- Holds two upright posts, each with a wire reel on top, on the side of a welding machine's column.
- Posts: round steel rod, 19.05 mm, upright, 150 mm apart and symmetrical about the column. Each must be free to turn for setting, then be locked.
- Datum: the clamp's underside. Each post's end must stand 10 mm above it.
- Mounting face: a flat packer 12.7 mm thick against the column. Column and packer share six M6 positions, at 22 mm either side of the middle, in rows 15.5, 47.5 and 79.5 mm up. The column's wall is 6.35 mm.
- Height available: 110 mm.
- Load on each post: up to 300 N, acting 213 mm from its axis along the mounting face and 86 mm toward the column.
- Indoors, dusty. 120 a year.

Each reel hangs well off its post: 300 N at 213 and 86 mm makes 300 x 0.23 = 69 N m at the clamp. A deep plain bore takes that best, so I use a solid block, 38.1 x 190 x 95 mm, milled from aluminium bar. A split clamp would add two saw cuts.

The bores are 19.2 mm, 85 mm deep and blind. Their floors set the posts' height, so nothing slides down when a screw is slack. If the moment acts as a couple over two thirds of the depth, the bore sees 69 / 0.057 = 1.2 kN, which is light for this section.

Two M8 cap screws per post, 24 and 52 mm up, press it against the bore's far side and stop it turning. Six M6 screws go through to the column. Their heads sink 8 mm into the outer face, so that stock 50 mm screws reach through the column's wall.

The model, in CadQuery:

```python
"""Post clamp. The origin is the block's middle, so the underside is at z = -47.5; the column is on the +x side."""

import cadquery as cq

P38 = 38.1
ROD_HOLE = 19.2
CLEAR = {3: 3.4, 4: 4.5, 5: 5.5, 6: 6.6, 8: 9, 10: 11, 12: 13.5}  # ISO 273

CLAMP_L = 190
CLAMP_H = 95
CLAMP_SCREWS = [(y, z) for y in (-22, 22) for z in (-32, 0, 32)]
CLAMP_FLOOR = 10
CLAMP_SET_Z = (24, 52)
POST_Y = 75


def blind(d, start, end):
    """A drilled hole that ends in the drill's point."""
    r = d / 2
    return (
        cq.Workplane("XZ")
        .polyline([(0, start), (r, start), (r, end), (0, end - 0.6 * r)])
        .close()
        .revolve(360, (0, 0, 0), (0, 1, 0))
    )


rod_hole = blind(ROD_HOLE, CLAMP_H / 2, CLAMP_FLOOR - CLAMP_H / 2)
front = cq.Workplane(cq.Plane(origin=(-P38 / 2, 0, 0), xDir=(0, -1, 0), normal=(-1, 0, 0)))

clamp = (
    cq.Workplane("XY")
    .box(P38, CLAMP_L, CLAMP_H)
    .cut(rod_hole.translate((0, -POST_Y, 0)))
    .cut(rod_hole.translate((0, POST_Y, 0)))
    .copyWorkplane(front)
    .pushPoints([(y, z - CLAMP_H / 2) for y in (-POST_Y, POST_Y) for z in CLAMP_SET_Z])
    .hole(8, P38 / 2)
    .copyWorkplane(front)
    .pushPoints(CLAMP_SCREWS)
    .cboreHole(CLEAR[6], 11, 8)
)

result = clamp
```
